A lid, 3,000 a year, keeps water and spatter off a belt drive in the cheek of a robot's forearm. From the wrist axis (x forward, z up, mm) the cheek's rim follows rounded corners at (−367, 0), (−312, 0), (−266, 19), (−66, −30), (−32, −55), (55, −55), (55, 55), (−48, 55), (−236, 104) and (−367, 104), with radii of 14, 40, 60, 60, 60, 54, 54, 150, 200 and 14 in that order. It has M4 threads 8 mm deep at (−362, 86), (−362, 20), (−320, 5), (−226, 14), (−140, −7), (−32, −43), (38.7, −32.5), (41.4, 29), (−48, 51), (−130, 71), (−205, 91) and (−286, 99), under a gasket squeezed to 0.8 mm. Shaft ends stand 6.7 mm above the gasket, and the lid should add little to the arm's width.

The lid must be shallow, stiff enough to press a gasket evenly over 422 mm, and cheap at 3,000 a year. Die casting in A380 gives the curved outline, the room and all twelve screw pockets in one shot; only the holes are drilled, and the outside is painted.

It stands 10.5 mm high with a 2.4 mm roof. That leaves 8.1 mm inside, 1.4 mm above the highest shaft end. The side walls are about 2.8 mm thick, with 3° of draft outside and 4° inside so that it leaves the die.

At each screw a pocket drops to 3.5 mm above the joint. The M4 head disappears below the surface, where it cannot catch, and a 10 mm screw still finds 5.7 mm of thread under lid and gasket. The top edge is rounded 3 mm.

Eleven of the pockets, all but the one at (−32, −43), break out through the side: they are 5.3 mm in radius at the floor, and their screws stand only 4.7 to 5.2 mm from the lid's edge. The heads still lie inside the outline, but round pockets alone would leave feather edges as sharp as 20°, which fill badly in the die and can cut a hand. So each of the eleven runs into a second pocket of the same size, centred on the lid's edge, which takes the feathers away. The openings then meet the side at about 90° and stay over 2 mm clear of the room inside. The castings are tumbled before painting, which breaks the edges that are left.

The model, in build123d:

```python
"""J5 belt cover. From the wrist axis x runs forward and y down; z runs outward from the joint face on the gasket."""

import functools
import math
from collections import namedtuple
from build123d import *

DIE_DRAFT = 3  # die castings
LEAD_IN = 0.4
SLOT_SWING = 3.5
GROOVE = 2.5
RING_CUTS = {"groove": GROOVE, "track": 12}  # their widths
PITCH = {3: 0.5, 4: 0.7, 5: 0.8, 6: 1, 8: 1.25, 10: 1.5, 16: 2}
CLEAR = {3: 3.4, 4: 4.5, 5: 5.5, 6: 6.6, 8: 9, 10: 11, 16: 18}
WAYS = {"+X": Vector(1, 0, 0), "-X": Vector(-1, 0, 0), "+Y": Vector(0, 1, 0), "-Y": Vector(0, -1, 0), "+Z": Vector(0, 0, 1), "-Z": Vector(0, 0, -1)}
CENTRE = (0, 0)


def sign(way):
    return 1 if way[0] == "+" else -1


def point(way, level, spot=CENTRE):
    place, k = list(spot), "XYZ".index(way[1])
    return Vector(*place[:k], level, *place[k:])


def on(way, level, spot=CENTRE, turn=0):
    """The place of a piece that stands on that face, its own z along the way."""
    return Location(Plane(point(way, level, spot), x_dir=(0, 1, 0) if way[1] == "X" else (1, 0, 0), z_dir=WAYS[way])) * Rot(0, 0, turn)


def polar(radius, angle, centre=CENTRE):
    return centre[0] + radius * math.cos(math.radians(angle)), centre[1] + radius * math.sin(math.radians(angle))


def oblong(u0, u1, v0, v1, radius=0):
    return [(u0, v0, radius), (u1, v0, radius), (u1, v1, radius), (u0, v1, radius)]


def inset(corners, by):
    """The outline that lies so far inside another. Corners are (u, v, radius)."""
    spots = [Vector(c[0], c[1]) for c in corners]
    hand = math.copysign(1, sum(a.cross(b).Z for a, b in zip(spots, spots[1:] + spots[:1])))
    out = []
    for k, here in enumerate(spots):
        a, b = (here - spots[k - 1]).normalized(), (spots[(k + 1) % len(spots)] - here).normalized()
        moved = here + Vector(-a.Y - b.Y, a.X + b.X) * (hand * by / (1 + a.dot(b)))
        radius = corners[k][2] and max(corners[k][2] - by * math.copysign(1, hand * a.cross(b).Z), 2)
        out.append((moved.X, moved.Y, radius))
    return out


def outline(corners, way="+Z", level=0):
    """A flat face through corners (u, v) or (u, v, radius)."""
    spots, runs = [point(way, level, c[:2]) for c in corners], []
    for k, here in enumerate(spots):
        radius = corners[k][2] if len(corners[k]) > 2 else 0
        a, b = (spots[k - 1] - here).normalized(), (spots[(k + 1) % len(spots)] - here).normalized()
        half = math.radians(a.get_angle(b)) / 2
        leg = radius / math.tan(half)
        runs.append((here + a * leg, here + (a + b).normalized() * (radius / math.sin(half) - radius), here + b * leg) if radius else (here,))
    edges = []
    for before, run in zip(runs[-1:] + runs, runs):
        if (run[0] - before[-1]).length > 1e-6:
            edges.append(Edge.make_line(before[-1], run[0]))
        if len(run) > 1:
            edges.append(Edge.make_three_point_arc(*run))
    face = Face(Wire(edges))
    return face if face.normal_at().dot(WAYS[way]) > 0 else outline(corners[::-1], way, level)


def prism(way, start, end, corners, draft=0, edge=0):
    """An outline extruded from one level to another, with draft and a rounded far edge."""
    face, depth = outline(corners, way, start), abs(end - start)
    solid = Solid.extrude(face, WAYS[way] * depth)
    if draft:
        walls = [f for f in solid.faces() if abs(f.normal_at().dot(WAYS[way])) < 0.5]
        solid = solid.draft(walls, Plane(on(way, start)), draft)
    if edge:
        solid = solid.fillet(edge, solid.faces().sort_by(Axis((0, 0, 0), WAYS[way]))[-1].edges())
    return solid


def boss(way, start, end, d, spot=CENTRE, draft=3):
    """A round boss that is d across at its end."""
    depth = abs(end - start)
    return Solid.make_cone(d / 2 + depth * math.tan(math.radians(draft)), d / 2, depth, Plane(on(way, start, spot)))


def spun(axis, corners, spot=CENTRE):
    """A body of revolution through corners (radius, level) or (radius, level, rounding)."""
    return Solid.revolve(outline(corners, "-Y"), 360, Axis.Z).moved(on("+" + axis, 0, spot, 90 if axis == "X" else 0))


Cut = namedtuple("Cut", "kind what way level spots size depth")
Casting = namedtuple("Casting", "skin cores")


def drilled(what, way, level, d, depth, spots):
    return Cut("drill", what, way, level, spots, d, depth)


def slot_arc(spot):
    """Start, middle and end of a curved slot."""
    return [polar(math.hypot(*spot), math.degrees(math.atan2(spot[1], spot[0])) + k * SLOT_SWING) for k in (-1, 0, 1)]


def machine(cuts):
    """Takes the listed features out of the part that is being built."""
    for kind, _, way, level, spots, size, depth in cuts:
        r = size / 2
        if kind == "face":
            add(prism(way, level, level + sign(way) * depth, spots), mode=Mode.SUBTRACT, clean=False)
            continue
        if kind in RING_CUTS:
            add(spun("Z", oblong(r - RING_CUTS[kind] / 2, r + RING_CUTS[kind] / 2, -depth, 0)).moved(on(way, level)), mode=Mode.SUBTRACT, clean=False)
            continue
        if kind == "slot":
            face = Plane(on(way, level))
            arcs = [Edge.make_three_point_arc(*[face.to_local_coords(point(way, level, place)) for place in slot_arc(spot)]) for spot in spots]
            add([Solid.extrude(Face(arc.offset_2d(r)), (0, 0, -depth)).moved(face.location) for arc in arcs], mode=Mode.SUBTRACT, clean=False)
            continue
        if kind == "sink":
            wall = [(r, 0), (r, depth)]
        elif kind == "seat":
            wall = [(r, 0), (r, depth - LEAD_IN), (r + LEAD_IN, depth)]
        elif kind in ("tap", "jig"):
            core = r - PITCH[size] / 2
            wall = [(core, -depth - 2 * PITCH[size]), (core, -depth), (r, -depth), (r, 0)]
        else:
            wall = [(r, -depth), (r, 0)]
        tool = spun("Z", [(0, wall[0][1] - 0.5 * r * (kind == "gauge")), *wall, (0, wall[-1][1])])
        add([tool.moved(on(way, level, spot)) for spot in spots], mode=Mode.SUBTRACT, clean=False)


def pour(casting):
    """Starts a part as its raw casting."""
    add(casting.skin)
    for core in casting.cores:
        add(core, mode=Mode.SUBTRACT)


CHEEK_R = 55
CHEEK = [(-367, 0, 14), (-312, 0, 40), (-266, 19, 60), (-66, -30, 60), (-32, -CHEEK_R, 60), (CHEEK_R, -CHEEK_R, 54), (CHEEK_R, CHEEK_R, 54), (-48, CHEEK_R, 150), (-236, 104, 200), (-367, 104, 14)]
COVER_SCREWS = [(-362, 86), (-362, 20), (-320, 5), (-226, 14), (-140, -7), (-32, -43), polar(50.5, -40), polar(50.5, 35), (-48, 51), (-130, 71), (-205, 91), (-286, 99)]
COVER_WALL, COVER_LIP, ARM_COVER_HIGH = 2.4, 3.5, 10.5


@functools.cache
def arm_cover_casting(hand):
    """hand: 1 covers the J6 belt, -1 the J5 belt."""
    shape, screws = [(x, hand * z, r) for x, z, r in CHEEK], [(x, hand * z) for x, z in COVER_SCREWS]
    rim, pocket = outline(shape).outer_wire(), 10.6
    # A pocket that breaks out through the side runs into a second one, centred on the lid's edge, so no feather edges are left
    near = [rim.closest_points(point("+Z", 0, spot))[0] for spot in screws if rim.distance_to(point("+Z", 0, spot)) < pocket / 2]
    mouths = [(place.X, place.Y) for place in near]
    skin = prism("+Z", 0, ARM_COVER_HIGH, shape, DIE_DRAFT, 3) - [boss("-Z", ARM_COVER_HIGH + 1, COVER_LIP, pocket, spot) for spot in screws + mouths]
    room = prism("+Z", 0, ARM_COVER_HIGH - COVER_WALL, inset(shape, COVER_WALL + 0.4), DIE_DRAFT + 1, 1) - [boss("-Z", ARM_COVER_HIGH, -1, 14, spot, 4) for spot in screws]
    return Casting(skin, [room])


def arm_cover_cuts(hand):
    return [drilled("screw holes", "+Z", COVER_LIP, CLEAR[4], COVER_LIP + 0.1, [(x, hand * z) for x, z in COVER_SCREWS])]


hand = -1

with BuildPart() as cover:
    pour(arm_cover_casting(hand))
    machine(arm_cover_cuts(hand))

result = cover.part
```
